Inside each leg of a walking toy runs a link that keeps the foot parallel to the body. It joins two 3 mm pins 140 mm apart, turns about 7 degrees each way on both, and carries up to 50 N in push and pull. Measured from the line through the pins, it must pass an opening in the knee, 69 to 76 mm below the upper pin, that reaches from 7.5 mm in front of the line to only 0.5 mm behind it and is 4 mm thick. Notches in the thigh, 17 and 45 mm below the upper pin, steady it sideways; they are 1.6 mm thick and reach from 6.75 to 0.25 mm in front of the line. The foot's slot is also 1.6 mm thick, from 7.7 mm in front to 3.7 mm behind. Indoor use, 200,000 a year.

A straight strip on the pin line would foul the knee, which leaves only 0.5 mm behind that line. So the strip is set 3.5 mm forward and only the eyes stand on the line. The part stays flat, and one stamping from 1 mm zinc-coated steel makes it complete.

The strip is 6 mm wide. At 50 N the direct stress is 50/6 = 8 MPa, and the offset adds 50 × 3.5/6 = 29 MPa, together far below yield.

Thickness is settled by buckling in push. The longest free length is 95 mm, from the lower pin to the lower notch, and it carries π² × 210,000 × 0.5/95² = 115 N, over twice the load. One millimetre also leaves 0.3 mm each side in the slots.

The eyes are 7 mm wide with 3.1 mm holes. That gives 0.1 mm of running play and nearly 2 mm of steel round each pin.

The part in FreeCAD (millimetres):

```python
"""Parallel link."""

import math

import FreeCAD as App
import Part
from FreeCAD import Vector

LEG = 140
LINK_Y, LINK_RUN_Y = 14.5, 11  # the parallel link's eyes, and its strip between them, stand behind hip and ankle by this
ROD_D = 3
RUN = 0.1
LINK_T, LINK_W, LINK_EYE, LINK_HOLE = 1, 6, 3.5, ROD_D + RUN


def link_outline():
    """Corners as x, y and radius; the holes are at x = 0 and x = LEG, and the strip is set forward of them to pass the knee."""
    front, back = (LINK_RUN_Y - LINK_Y + side * LINK_W / 2 for side in (-1, 1))
    end = [(8, back, 2), (1.5, LINK_EYE, 3), (-LINK_EYE, LINK_EYE, 3.2), (-LINK_EYE, -LINK_EYE, 3.2), (2, front, 3)]
    return end + [(LEG - x, y, r) for x, y, r in end[::-1]]


def blank(corners, thickness):
    points = [Vector(x, y, 0) for x, y, r in corners]
    arcs = []
    for i, (x, y, r) in enumerate(corners):
        corner = points[i]
        to_last = (points[i - 1] - corner).normalize()
        to_next = (points[(i + 1) % len(points)] - corner).normalize()
        half = to_last.getAngle(to_next) / 2
        setback = r / math.tan(half)
        inward = (to_last + to_next).normalize()
        arcs.append((
            corner + to_last * setback,
            corner + inward * (r / math.sin(half) - r),
            corner + to_next * setback,
        ))

    edges = []
    for i, (start, middle, end) in enumerate(arcs):
        edges.append(Part.Arc(start, middle, end).toShape())
        edges.append(Part.LineSegment(end, arcs[(i + 1) % len(arcs)][0]).toShape())
    return Part.Face(Part.Wire(edges)).extrude(Vector(0, 0, thickness))


link = blank(link_outline(), LINK_T)
for x in (0, LEG):
    link = link.cut(Part.makeCylinder(LINK_HOLE / 2, LINK_T + 2, Vector(x, 0, -1)))

result = link
Part.show(result)
```
